The base carries a palletizing robot's turning column and houses its cable entry. Heights are from the top of the plinth it stands on, distances from the vertical turning axis.

Below are four M16 anchors on a 300 mm square, on a 420 mm plinth. A 330 mm round plate closes the underside. Above sits the reducer's output: 180 mm across, its face at 210 mm, with nine M12 threads 20 mm deep on a 142 mm circle and a 45 mm cable tube in the middle. Rotating parts pass from 220 mm up. A 178 × 158 mm lid stands 257 mm behind the axis, centred 97.5 mm high; eleven leads run from it to the tube. A 24 mm stop pin stands 175 mm behind the axis, 60 mm deep below a face at 180 mm, and brings 0.8 kN m.

The column brings 3.9 kN m of tipping and 2.5 kN m of twist. Damp halls, IP54. 300 a year.

Tipping, a sealed cable room and 300 pieces a year point to one iron sand casting. A welded base would have long seams to seal.

The body is a cone, 314 mm across at the foot and 270 mm at the neck, with 8 mm walls. The connector box is cast on, and one core, open below and behind, forms both rooms. The foot is 364 mm square and stands on four milled corner pads; two anchors share 3.9 / 0.3 = 13 kN, so 6.5 kN each. When the column tips toward a corner, one anchor pulls alone across the 424 mm diagonal: 3.9 / 0.424 = 9.2 kN, which each must therefore hold.

The deck under the reducer is 24 mm thick. M12 × 40 screws from below then reach 16 mm into the threads, and a 4 mm deep bore centres the reducer.

The stop pin would tear a thin roof, so its seat lies in a solid boss 56 mm across, tied to the box's sides by a 32 mm rib. The M10 thread under the seat is cut down to 99 mm and the boss ends at 102 mm, so it opens into the cable room, and a pin screwed in dry would let the damp in. The pin therefore goes in with medium thread locker all round, which holds it and seals the thread; a new pin, after a bent one, gets the same. Foot, reducer seat and lid face are milled, and the holes are drilled in a jig. The cable tube is pressed in, so its hole is then bored to size in one setting with the reducer seat; the dowel and gauge holes are reamed.

The model, in FreeCAD:

```python
"""Base."""

import math
import FreeCAD as App
import Part
from FreeCAD import Vector

DRAFT = 1.5  # on cast walls, unless another is given
STOCK = 2.5  # machining allowance
LEAD = 0.5  # lead-in of bores and shaft ends

# threads: diameter and pitch
M4 = (4, 0.7)
M5 = (5, 0.8)
M6 = (6, 1)
M10 = (10, 1.5)
M10_FINE = (10, 1)
M12_CLEAR = 13.5  # clearance hole

# bolt circles: count, pitch circle diameter and start angle
RV1_OUT_D, RV1_OUT_BOLTS = 180, (9, 142, 0)  # RV-120C class
DOWEL_D, DOWEL_DEEP = 6, 10  # one clocks each reducer's case, and one its carrier
RV1_OUTLET, OUTLET_D = (50, 100), 8
PLUG_DEEP = 11  # thread of grease nipples and drain plugs
STOP_D, STOP_SEAT, STOP_TIP = 24, 60, 18  # a steel pin that bends before its seat or a casting gives: shank, depth in its seat, M10 end
STOP_BOSS_R = 28
GAUGE_D, GAUGE_DEEP = 8, 12  # an axis is zeroed with a pin through two reamed holes, one in each link
FOOT, FOOT_TOP, FOOT_RELIEF, FOOT_PAD, PAD_TOP, BASE_PARTING = 364, 22, 3, 66, 26, 18
ANCHOR_D, ANCHOR_PITCH, FOOT_DOWEL, JACK_AT = 18, 300, (126, 167), 170
CONE_R, NECK_R, NECK_HIGH, BASE_TOP, BASE_WALL = 157, 135, 203, 214, 8
J1_FACE, DECK_UNDER, DECK_R = 210, 186, 92  # the J1 carrier's seat, and the deck under it
BOX_END, BOX_WIDE, BOX_TOP, BOX_RIM, BOX_BLEND = 257, 180, 177, 15, 6
BOX_MOUTH = (BOX_WIDE - 2 * BOX_RIM, BOX_TOP - BASE_PARTING - 2 * BOX_RIM, 12)
STOP_X, STOP_PAD, STOP_BOSS_LOW = 175, 180, 102  # the J1 stop pin stands on the box's roof; its thread runs out under the boss, and thread locker seals it
RIB_THICK, RIB_LOW = 32, 135  # across the box's roof, under the stop pin
J1_OUTLET_Z, OUTLET_RIB = 194, 20  # the drilling's height, and the width of the rib that it runs in
J1_GAUGE, GAUGE_POST_R = (160, 77), 10
BOX_DIMPLE = (116, 152, 5)  # x, z and size of the blind hole in the box's near side
LID_SCREWS = [(y, z) for y in (-81, 0, 81) for z in (27, 168)]
TUBE_D = 45
FLOOR_RECESS = 332
FLOOR_SEAT = 7.5
FLOOR_BOLTS, FLOOR_DEEP = (8, 318, 22.5), 8
RELIEF_BOLTS, RELIEF_DEEP = (4, 80, 45), 10  # under the deck
BASE_EARTH = (-40, 154)
EARTH_DEEP = 10
UP, DOWN = Vector(0, 0, 1), Vector(0, 0, -1)
CORNERS = [(sx, sy) for sx in (-1, 1) for sy in (-1, 1)]


def polar(r, degrees, z=0.0):
    a = math.radians(degrees)
    return Vector(r * math.cos(a), r * math.sin(a), z)


def bolt_circle(bolts, z):
    count, pcd, start = bolts
    return [polar(pcd / 2, start + i * 360 / count, z) for i in range(count)]


def contour(points):
    """A closed outline through (x, y); a third number rounds that corner."""
    corners = []
    for i, p in enumerate(points):
        at = Vector(p[0], p[1], 0)
        if len(p) == 2:
            corners.append((at, None, at))
            continue
        before, after = points[i - 1], points[(i + 1) % len(points)]
        a = (Vector(before[0], before[1], 0) - at).normalize()
        b = (Vector(after[0], after[1], 0) - at).normalize()
        half = a.getAngle(b) / 2
        inward = (a + b).normalize()
        reach = p[2] / math.tan(half)
        corners.append((at + a * reach, at + inward * (p[2] / math.sin(half) - p[2]), at + b * reach))
    edges = []
    for i, (start, middle, end) in enumerate(corners):
        edges.append(Part.LineSegment(corners[i - 1][2], start).toShape())
        if middle is not None:
            edges.append(Part.Arc(start, middle, end).toShape())
    return Part.Face(Part.Wire(edges))


def rounded(width, high, r, x=0.0, y=0.0):
    """A rectangle with round corners about (x, y)."""
    w, h = width / 2, high / 2
    return contour([(x - w, y - h, r), (x + w, y - h, r), (x + w, y + h, r), (x - w, y + h, r)])


def turned(points):
    """A body of revolution about Z."""
    face = contour(points)
    face.rotate(Vector(0, 0, 0), Vector(1, 0, 0), 90)
    return face.revolve(Vector(0, 0, 0), UP, 360)


def along_x(face, start, end):
    """An outline in (y, z), extruded from start to end along X."""
    place = App.Placement(Vector(start, 0, 0), App.Rotation(Vector(1, 1, 1), 120))
    return face.transformed(place.toMatrix()).extrude(Vector(end - start, 0, 0))


def drawn(size, r, near, far, parting, x=0.0, y=0.0):
    """A cast square block: its outline lies on the parting, its walls lean in toward near and far."""
    halves = []
    for end in (near, far):
        lean = abs(end - parting) * math.tan(math.radians(DRAFT))
        wide = rounded(size, size, r, x, y).OuterWire
        slim = rounded(size - 2 * lean, size - 2 * lean, r - lean, x, y).OuterWire
        wide.translate(Vector(0, 0, parting))
        slim.translate(Vector(0, 0, end))
        halves.append(Part.makeLoft([wide, slim], True, True))
    return halves


def drawn_disc(r, x, y, low, high, draft=DRAFT):
    top_r = r - (high - low) * math.tan(math.radians(draft))
    return Part.makeCone(r, top_r, high - low, Vector(x, y, low))


def sunk_in(tool, at, out):
    """Puts a tool into a face at a point; out is the face's normal."""
    return tool.transformed(App.Placement(at, App.Rotation(UP, out)).toMatrix())


def bored(d, deep, at, out=UP, lead=LEAD):
    """A seat with its lead-in."""
    return sunk_in(turned(((0, 0), (d / 2 + lead, 0), (d / 2, -lead), (d / 2, -deep), (0, -deep))), at, out)


def drilled(d, deep, at, out=UP):
    """A blind hole that ends in the drill's point."""
    return sunk_in(turned(((0, 0), (d / 2, 0), (d / 2, -deep), (0, -deep - 0.3 * d))), at, out)


def tapped(thread, deep, at, out=UP, drill=None):
    d, pitch = thread
    core = round(d - pitch + 0.01, 1)
    if drill is None:
        drill = deep + 3 * pitch
    return sunk_in(turned(((0, 0), (d / 2, 0), (d / 2, -deep), (core / 2, -deep),
                           (core / 2, -drill), (0, -drill - 0.3 * core))), at, out)


def sunk(d, deep, at, out=UP):
    """A plain hole or counterbore with a flat floor."""
    return Part.makeCylinder(d / 2, deep, at, out * -1)


def base_body():
    blocks = drawn(FOOT, 12, FOOT_RELIEF, FOOT_TOP, BASE_PARTING)
    pad_at = (FOOT - FOOT_PAD) / 2
    for sx, sy in CORNERS:
        blocks += drawn(FOOT_PAD, 12, 0, PAD_TOP, BASE_PARTING, sx * pad_at, sy * pad_at)
    blocks.append(turned(((0, FOOT_TOP - 1), (CONE_R + 12, FOOT_TOP - 1), (CONE_R + 12, FOOT_TOP), (CONE_R, FOOT_TOP, 10), (NECK_R, NECK_HIGH, 7),
                          (RV1_OUT_D / 2 + 14, BASE_TOP - 3), (RV1_OUT_D / 2 + 11, BASE_TOP), (0, BASE_TOP))))
    body = blocks[0].multiFuse(blocks[1:]).removeSplitter()
    # connector box, cast on
    low = BOX_WIDE / 2 + 2
    high = low - (BOX_TOP - BASE_PARTING) * math.tan(math.radians(1))
    box = contour([(-low, BASE_PARTING), (low, BASE_PARTING), (high, BOX_TOP, 8), (-high, BOX_TOP, 8)])
    body = body.fuse(along_x(box, 30, BOX_END)).removeSplitter()
    # the blend runs where the box meets the cone
    blend = [e for e in body.Edges
             if e.CenterOfMass.z > FOOT_TOP + 1 and e.CenterOfMass.x > 90
             and all(90 < v.X < CONE_R + 12 and abs(v.Y) < low + 1 and v.Z < BOX_TOP + 1 for v in e.Vertexes)]
    body = body.makeFillet(BOX_BLEND, blend)
    boss = drawn_disc(STOP_BOSS_R, STOP_X, 0, BOX_TOP - 2, STOP_PAD, draft=20)
    post = drawn_disc(GAUGE_POST_R + 1, J1_GAUGE[0], J1_GAUGE[1], BOX_TOP - BASE_WALL, BASE_TOP)
    return body.fuse(boss).fuse(post).removeSplitter()


def base_room():
    """The cored inside: cone and box are one room, open below and behind."""
    high, middle = BOX_TOP - BASE_PARTING, (BOX_TOP + BASE_PARTING) / 2
    room = turned(((0, -1), (CONE_R - BASE_WALL + 3, -1), (NECK_R - BASE_WALL + 1, NECK_HIGH - BASE_WALL, 8), (DECK_R + 8, NECK_HIGH - BASE_WALL, 5),
                   (DECK_R, DECK_UNDER - STOCK, 3), (0, DECK_UNDER - STOCK)))
    inside = rounded(BOX_WIDE - 2 * BASE_WALL - 2, high - 2 * BASE_WALL - 2, 8, 0, middle + 1)
    room = room.fuse(along_x(inside, DECK_R + 10, BOX_END - 18))
    mouth = rounded(*BOX_MOUTH, 0, middle)
    room = room.fuse(along_x(mouth, BOX_END - 20, BOX_END + 5)).removeSplitter()
    rib = Part.makeBox(RIB_THICK, BOX_WIDE, BOX_TOP - RIB_LOW, Vector(STOP_X - RIB_THICK / 2, -BOX_WIDE / 2, RIB_LOW))
    boss = turned(((0, STOP_BOSS_LOW), (STOP_BOSS_R - 10, STOP_BOSS_LOW), (STOP_BOSS_R, RIB_LOW), (STOP_BOSS_R, BOX_TOP), (0, BOX_TOP)))
    boss.translate(Vector(STOP_X, 0, 0))
    # the metal that a core leaves round an outlet's drilling
    start, under = DECK_R - 5, DECK_UNDER - STOCK
    outlet_rib = Part.makeBox(CONE_R - start, OUTLET_RIB, NECK_HIGH - under, Vector(start, -OUTLET_RIB / 2, under))
    outlet_rib.rotate(Vector(0, 0, 0), UP, RV1_OUTLET[1])
    return room.cut(rib).cut(boss).cut(outlet_rib).removeSplitter()


base = base_body().cut(base_room())

foot_holes = []
for sx, sy in CORNERS:
    foot_holes.append(sunk(ANCHOR_D, PAD_TOP, Vector(sx * ANCHOR_PITCH / 2, sy * ANCHOR_PITCH / 2, PAD_TOP)))
    foot_holes.append(sunk(8, PAD_TOP, Vector(sx * FOOT_DOWEL[0], sy * FOOT_DOWEL[1], PAD_TOP)))
    foot_holes.append(sunk(M6[0], PAD_TOP, Vector(sx * JACK_AT, sy * JACK_AT, PAD_TOP)))  # for jacking screws, while it is shimmed
base = base.cut(foot_holes)

base = base.cut(bored(RV1_OUT_D, BASE_TOP - J1_FACE, Vector(0, 0, BASE_TOP)))
base = base.cut(sunk(2 * DECK_R + 10, STOCK, Vector(0, 0, DECK_UNDER - STOCK), DOWN))
base = base.cut(sunk(TUBE_D, BASE_TOP - DECK_UNDER, Vector(0, 0, BASE_TOP)))
base = base.cut([sunk(M12_CLEAR, BASE_TOP - DECK_UNDER, at) for at in bolt_circle(RV1_OUT_BOLTS, BASE_TOP)])
base = base.cut(bored(TUBE_D, 2, Vector(0, 0, DECK_UNDER), DOWN, 1))
base = base.cut([tapped(M5, RELIEF_DEEP, at, DOWN) for at in bolt_circle(RELIEF_BOLTS, DECK_UNDER)])

base = base.cut(sunk(FLOOR_RECESS, FLOOR_SEAT, Vector(0, 0, FLOOR_SEAT)))
base = base.cut([tapped(M4, FLOOR_DEEP, at, DOWN) for at in bolt_circle(FLOOR_BOLTS, FLOOR_SEAT)])
base = base.cut([tapped(M5, 9, Vector(BOX_END, y, z), Vector(1, 0, 0)) for y, z in LID_SCREWS])

# J1 stop pin
base = base.cut(bored(STOP_D, STOP_SEAT, Vector(STOP_X, 0, STOP_PAD)))
base = base.cut(tapped(M10, STOP_TIP + 3, Vector(STOP_X, 0, STOP_PAD - STOP_SEAT)))

# the dowel of a bolt circle stands between its first two screws
count, pcd, first = RV1_OUT_BOLTS
base = base.cut(drilled(DOWEL_D, DOWEL_DEEP, polar(pcd / 2, -(first + 180 / count), J1_FACE)))

# a grease outlet: a hole in the carrier's seat meets a drilling from the outside, which a plug shuts
outlet_r, outlet_angle = RV1_OUTLET
outside = NECK_R + 2
base = base.cut(drilled(OUTLET_D, J1_FACE - J1_OUTLET_Z, polar(outlet_r, outlet_angle, J1_FACE)))
base = base.cut(tapped(M10_FINE, PLUG_DEEP, polar(outside, outlet_angle, J1_OUTLET_Z), polar(1, outlet_angle),
                       drill=outside - outlet_r + 2))

base = base.cut(drilled(GAUGE_D, GAUGE_DEEP, Vector(J1_GAUGE[0], J1_GAUGE[1], BASE_TOP)))
base = base.cut(drilled(BOX_DIMPLE[2], BOX_DIMPLE[2], Vector(BOX_DIMPLE[0], -BOX_WIDE / 2, BOX_DIMPLE[1]), Vector(0, -1, 0)))
base = base.cut(tapped(M5, EARTH_DEEP, Vector(STOP_X + RIB_THICK / 2, *BASE_EARTH), Vector(1, 0, 0)))

result = base.removeSplitter()
Part.show(result)
```
